Terminal strip runs to our press from a reel, which customers hang on an arm of their own. Please design the upright that carries this arm. It stands in a round socket, 18 mm in bore and 30 deep, where an M6 set screw presses on it 12.5 mm above the socket's floor. The arm is bolted on top with one M10 screw. The strip then runs down over a guide whose upper edge is about 209 mm above the socket's floor, and the arm must sit higher than that. Reel and arm weigh up to 5 kg, at most 150 mm off the post's axis. It is used in a dry workshop. 600 posts are needed a year.

Bright round bar of the socket's own size, 18 mm, needs the least work: only its foot, its ends and a thread are machined. The foot is turned to 17.9 mm over 32 mm, so it drops into the socket with a little play even after zinc plating, and the set screw takes that up.

The post is 250 mm long, which puts the arm about 40 mm above the strip guide. An M10 thread 20 mm deep in the top takes the arm's screw. Strength is no concern: 5 kg at 150 mm bends the post with 7.4 N m, or 13 N/mm² at the foot, so plain S235 is enough. Both ends are chamfered by 1 mm.

CAD program (build123d, mm):

```python
"""Reel post."""

from build123d import *

POST_D = 18
POST_L = 250
POST_FOOT = (POST_D - 0.1, 32)
POST_TAP = (10, 20)
X, Y, Z = (1, 0, 0), (0, 1, 0), (0, 0, 1)
CUT = Mode.SUBTRACT


def pad(sketch, axis, span, mode=Mode.ADD):
    """Extrudes a sketch over a span of an axis."""
    plane = {X: Plane.YZ.offset(min(span)), Y: Plane.XZ.offset(-min(span)), Z: Plane.XY.offset(min(span))}[axis]
    extrude(plane * sketch, abs(span[1] - span[0]), dir=axis, mode=mode)


def outline(corners):
    """A polygon; a corner's third number is its radius."""
    with BuildSketch() as sketch:
        with BuildLine():
            Polyline([c[:2] for c in corners], close=True)
        make_face()
        for u, v, radius in (c for c in corners if len(c) == 3):
            fillet(sketch.vertices().sort_by_distance((u, v, 0))[0], radius)
    return sketch.sketch


def circles(d, places=((0, 0),)):
    with BuildSketch() as sketch:
        with Locations(*places):
            Circle(d / 2)
    return sketch.sketch


def drill(d, axis, span, places=((0, 0),)):
    pad(circles(d, places), axis, span, CUT)


def turn(profile, mode=Mode.ADD):
    """Revolves (radius, z) corners about Z."""
    revolve(Plane.XZ * outline(profile), Axis.Z, mode=mode)


r, foot = POST_D / 2, POST_FOOT[0] / 2
with BuildPart() as post:
    turn([(0, 0), (foot - 1, 0), (foot, 1), (foot, POST_FOOT[1]), (r, POST_FOOT[1]), (r, POST_L - 1), (r - 1, POST_L), (0, POST_L)])
    drill(POST_TAP[0], Z, (POST_L - POST_TAP[1], POST_L))  # for a reel arm

result = post.part
```
